Design the swinging jaw of locking clamp pliers, 100,000 a year. It turns through nearly 70° and pinches the work against a fixed jaw. All positions are from its pivot, with the jaw shut: x rearward, y toward the fixed jaw.

- Pivot: 7 mm rivet at (0, 0), between cheeks 8.5 mm apart.
- Drive: 6 mm rivet at (-5, -34.5), in a fork 8.5 mm wide inside; 7.7 kN, pushing forward.
- Return spring: a hook of 1.1 mm wire at (1.5, -17.5), pulling rearward with up to 47 N.
- Contact point at (-105.5, 0), facing +y, 2.2 kN. It must suit a flat 15 mm square and bear when leaning 29°.
- Thin work may have a lip 35 mm high, 20 to 55 mm behind the contact point.
- Both pivots must stay free in dust, with little oil.

The drive's 7.7 kN acts about 30 mm from the pivot and balances 2.2 kN at 105.5 mm, so the arm is a strong, compact lever. I forge it in 42CrMo4, coin it to width, harden it and nickel plate it.

At 8 mm thick it has 0.25 mm a side in both the cheeks and the fork. The holes are 7.2 and 6.2 mm, 0.2 mm over their rivets, so the joints turn without fitting.

The C's inner face lies 39 mm or more below the contact level, which clears the lip. The spine is about 20 mm deep. Only the tip thickens, to 11.5 mm, and it is milled to a 2 mm land between R5 rounds for leaning contact.

At the rear edge a thin ear, 3 mm thick with a 3 mm hole, lets the small spring hook wrap round it. Each side has a shallow triangular recess.

CAD program (CadQuery, mm):

```python
"""Moving jaw."""

import math

import cadquery as cq

JAW_T, TIP_T, EAR_T = 8, 11.5, 3  # thickness of the moving arm, the tips and the spring ear
SIDE_PLAY = 0.25
TIP_X, TIP_LAND, TIP_RAMP, LEG_X = -105.5, 7, 15, -90
TIP_W, TIP_R, TIP_STOCK = 12, 5, 1.2  # each tip is cut square across: a land between two rounds
DRAFT, EDGE_R, RECESS = 6, 1.5, 0.6
MOVING_JAW = [(-109.5, TIP_STOCK, 3), (-104, -58, 13), (-65, -61.5, 280), (-20, -57, 11), (-15.5, -42.5, 6), (-9.5, -39.5, 3),
              (-3, -43, 6), (3, -35.5, 6), (0, -29, 6), (-0.5, -23, 3), (6, -20.5, 3.5),
              (7, 7, 7), (-6, 7, 7), (-9.5, -3, 3), (-19.5, -4, 8),  # pivot boss
              (-29.5, -15, 22), (-32.5, -39.5, 8), (-62.5, -41.5, 280), (-89.5, -40, 8), (-101.5, TIP_STOCK, 3)]
TRIANGLE = [(-19.5, -19.5, 1.5), (-23.5, -39.5, 1.2), (-8, -27, 1.5)]
B_IN_JAW = (-5, -34.5)
EAR_AT, EAR_HOLE, EAR_STEP_AT, EAR_STEP_R = (1.5, -17.5), 3, (3.5, -16.5), 6.5
SHEET = 2
FIXED_SHEET = 2.5
FORK = JAW_T / 2 + SIDE_PLAY + SHEET
CHEEK = JAW_T / 2 + SIDE_PLAY + FIXED_SHEET
JAW_RIVET = (7, 10, 2.2, 2 * CHEEK)
HANDLE_RIVET = (6, 7.5, 1.8, 2 * FORK)
PIVOT_PLAY = 0.2
JAW_HOLES = [((0, 0), JAW_RIVET[0] + PIVOT_PLAY), (B_IN_JAW, HANDLE_RIVET[0] + PIVOT_PLAY), (EAR_AT, EAR_HOLE)]


def outline(rounds):
    """A face bounded by arcs, each given by three points, and the lines that join them."""
    edges = []
    for arc, following in zip(rounds, rounds[1:] + rounds[:1]):
        edges.append(cq.Edge.makeThreePointArc(*arc))
        edges.append(cq.Edge.makeLine(arc[2], following[0]))
    return cq.Face.makeFromWires(cq.Wire.assembleEdges(edges))


def drafted(corners, height, angle=DRAFT):
    """An outline raised with forging draft; a negative angle widens it, for a recess."""
    up = cq.Vector(0, 0, 1)
    inset = height * math.tan(math.radians(angle))
    points = [cq.Vector(x, y, 0) for x, y, _ in corners]
    lower, upper, faces = [], [], []

    # each rounded corner rises as a piece of a cone
    for i, (_, _, r) in enumerate(corners):
        corner = points[i]
        u = (corner - points[i - 1]).normalized()
        v = (points[(i + 1) % len(points)] - corner).normalized()
        turn = math.atan2(u.cross(v).z, u.dot(v))
        bend = math.copysign(1, turn)  # counterclockwise outline: +1 at an outer corner
        reach = r * math.tan(abs(turn) / 2)
        start, end = corner - u * reach, corner + v * reach
        centre = start + up.cross(u) * (r * bend)
        low = [start, centre + (corner - centre).normalized() * r, end]
        high = [centre + (p - centre) * ((r - bend * inset) / r) + up * height for p in low]
        lower.append(low)
        upper.append(high)
        section = cq.Wire.makePolygon([low[0], high[0], centre + up * height, centre], close=True)
        sector = cq.Solid.revolve(section, [], math.degrees(abs(turn)), centre, centre + up * bend)
        faces += [f for f in sector.Faces() if f.geomType() == "CONE"]

    # flat flanks between the corners
    for i in range(len(corners)):
        flank = [lower[i - 1][2], lower[i][0], upper[i][0], upper[i - 1][2]]
        faces.append(cq.Face.makeFromWires(cq.Wire.makePolygon(flank, close=True)))

    faces += [outline(lower), outline(upper)]
    return cq.Workplane(obj=cq.Solid.makeSolid(cq.Shell.makeShell(faces)))


def half_arm(corners, side, thickness):
    """A C arm from the parting up. It lies to that side in y, and thickens toward its tip."""
    face, top = thickness / 2, TIP_T / 2
    ramp = (
        cq.Workplane("YZ")
        .workplane(offset=LEG_X)
        .polyline([(side * TIP_LAND, top), (side * TIP_RAMP, face), (side * 80, face), (side * 80, top)])
        .close()
        .extrude(-30)
    )
    above = cq.Workplane("XY").box(120, 160, top, centered=(True, True, False)).translate((LEG_X + 60, 0, face))
    return (
        drafted(corners, top)
        .cut(ramp)
        .cut(above)
        .faces()
        .filter(lambda f: abs(f.normalAt().z) < 0.5)
        .edges()
        .filter(lambda e: e.BoundingBox().zmin > 1)
        .fillet(EDGE_R)
    )


def moving_forging():
    recess = drafted(TRIANGLE, 2, -20).translate((0, 0, JAW_T / 2 - RECESS))
    step = (
        cq.Workplane(obj=cq.Solid.makeCone(EAR_STEP_R, EAR_STEP_R + 1, JAW_T / 2))
        .faces("<Z")
        .edges()
        .fillet(2)
        .translate((*EAR_STEP_AT, EAR_T / 2))
    )
    return half_arm(MOVING_JAW, -1, JAW_T).cut(recess).cut(step).mirror("XY", union=True)


def tip_waste(side):
    """What is cut off a forged tip whose arm lies to that side in y."""
    tip = (
        cq.Workplane("XY")
        .box(TIP_W, 2 * TIP_W, 2 * TIP_T)
        .edges("|Z")
        .fillet(TIP_R)
        .translate((0, side * TIP_W, 0))
    )
    return cq.Workplane("XY").box(2 * TIP_W, 2 * TIP_R, 2 * TIP_T).cut(tip).translate((TIP_X, 0, 0))


part = moving_forging().cut(tip_waste(-1))
for place, d in JAW_HOLES:
    part = part.cut(cq.Workplane("XY").center(*place).circle(d / 2).extrude(TIP_T, both=True))

result = part
```
